- The lowest piece of an upright, immersed multistage pump: it lets fluid in and clamps the stack of stages from below.
- Datum: the underside of the first stage's cover, on the shaft's axis, z downward.
- First stage, the lowest: its wall ends in a recess of 108 bore, 1.5 deep, round that cover. The cover's eye is 38.
- Four M6 tie bolts pass at 45° on a 124 circle. Their heads bear on this part.
- The shaft's nut, 21 across its corners, and the shaft's end reach down to z 9.
- Tank floor at z 24. A riser pipe's near side is 72 from the axis. The pump is lifted through a 140 opening.
- Pressure in the stack, 0.97 MPa, pushes down on it with 8.9 kN.
- Fluorinated fluid, −20 to 40 °C; no rust.
- 400 a year.

Two demands meet here: a wide, smooth entry and a ring stiff enough for 8.9 kN. One 304 disc, turned and drilled, gives both. At 400 simple round pieces a year, a casting tool would save little.

A 107.9 spigot, 1.5 high, centres the part in the stage's recess. The flange is 136 across: it carries the bolt heads, passes the 140 opening, and stays 4 from the riser.

The bore is 54. It leaves the 38 eye and the shaft's nut free, while the ring still holds the cover up. A 6 radius at the lower mouth leads the fluid in without a sharp edge.

Total height is 11, which leaves 13 to the tank's floor. Between two bolts, 97 apart along their circle, the flange carries 2,225 N: 2,225 x 97 / 12 = 18,000 N mm. Its 9.5 thick section, less a bolt hole, has about 520 mm³, so the stress is near 35 MPa.

CAD program (FreeCAD, mm):

```python
"""Pump inlet. A bell mouth; z = 0 bears on the first stage's cover. Like the stages, it hangs with its z downward."""

from math import cos, radians, sin
import FreeCAD as App
import Part
from FreeCAD import Vector

CLEAR = {3: 3.4, 4: 4.5, 5: 5.5, 6: 6.6, 8: 9}
SLIP = 0.1  # the spigot's play in the stage's recess
EDGE, BURR = 0.5, 0.3  # chamfers: lead-ins, and edges that are only broken
STAGE_SPIGOT = 108
STAGE_LIP = 1.5
TIE_CIRCLE, FLANGE_D, INLET_H, INLET_D = 124, 136, 11, 54


def circle(d, count, start=0):
    """Even places on a bolt circle."""
    turns = [radians(start + k * 360 / count) for k in range(count)]
    return [(d / 2 * cos(a), d / 2 * sin(a)) for a in turns]


spigot = STAGE_SPIGOT - SLIP
bore_r, spigot_r, flange_r = INLET_D / 2, spigot / 2, FLANGE_D / 2
mouth = 6  # radius of the bell mouth

# Half section in the XZ plane, from the upper end of the mouth's curve, as the part hangs, round to its lower end
corners = [
    (bore_r, INLET_H - mouth),
    (bore_r, EDGE),
    (bore_r + EDGE, 0),
    (spigot_r - BURR, 0),
    (spigot_r, BURR),
    (spigot_r, STAGE_LIP),
    (flange_r - EDGE, STAGE_LIP),
    (flange_r, STAGE_LIP + EDGE),
    (flange_r, INLET_H - EDGE),
    (flange_r - EDGE, INLET_H),
    (bore_r + mouth, INLET_H),
]
points = [Vector(r, 0, z) for r, z in corners]
middle = Vector(bore_r + mouth * (1 - cos(radians(45))), 0, INLET_H - mouth * (1 - sin(radians(45))))
curve = Part.Arc(points[-1], middle, points[0]).toShape()
section = Part.Face(Part.Wire(Part.makePolygon(points).Edges + [curve]))
flange = section.revolve(Vector(0, 0, 0), Vector(0, 0, 1), 360)

holes = [Part.makeCylinder(CLEAR[6] / 2, INLET_H, Vector(x, y, 0)) for x, y in circle(TIE_CIRCLE, 4, 45)]
flange = flange.cut(holes)

result = flange
Part.show(result)
```
